A spring-hung frame inside an orbital shaker has two side bars. This part ties them together and keeps them parallel. Datum: its own middle, x along its length, z up.

- The side bars' inner faces lie at x=±84. They are 12 mm thick, with 4.5 mm clearance holes at z=±6.5 for M4 x 20 screws.
- Screw ends pass above at z=13.5; rotating screw heads pass below at z=-15.2.
- On one side an earth stud comes as near as 8 mm to the centre line.
- It may carry 7.5 N m in the vertical plane, reversing at 500 rpm.
- It moves with the frame, so weight counts.
- Two in each machine, 4,000 a year.

The gaps around it settle the section. A bar 22 mm high keeps 2.5 mm from the screw ends above and 4.2 mm from the heads below; 10 mm of width keeps 3 mm from the earth stud. At the threaded ends 7.5 N m gives 7,500 / 708 = 11 MPa, so aluminium does, and it is light.

Flat bar of 6061-T6 is sawn to 168 mm, tumbled and anodised. The sawn length sets the distance between the side bars.

Each end has two blind M4 threads, 13 mm apart, so the joint resists turning. The screws reach 8 mm past the side bar, into 10 mm of thread.

The part in OpenSCAD (millimetres):

```openscad
// Cross bar.

$fn = 96;

GRIP = 12;
BAR_X = 90;
CROSS = [10, 22];
FRAME_SCREWS = [[0, -6.5], [0, 6.5]];

CROSS_L = 2 * BAR_X - GRIP;
eps = 0.01;

// A pattern of points, laid on a place.
module spread(points) {
    for (p = points)
        translate(p) children();
}

// These places, and the same half a turn round.
module both() {
    for (a = [0, 180])
        rotate([0, 0, a]) children();
}

// The room of a blind tapped hole, from z = 0 down.
module blind_thread(d, tapped, drilled) {
    core = lookup(d, [[2.5, 2.05], [3, 2.5], [4, 3.3], [5, 4.2]]) / 2;
    rotate_extrude()
        polygon([
            [0, eps],
            [0, -drilled - 0.6 * core],
            [core, -drilled],
            [core, -tapped],
            [d / 2, -tapped],
            [d / 2, eps]
        ]);
}

difference() {
    cube([CROSS_L, CROSS[0], CROSS[1]], center = true);
    both()
        translate([CROSS_L / 2, 0, 0])
            rotate([90, 0, 90])
                spread(FRAME_SCREWS)
                    blind_thread(4, 10, 13);
}
```
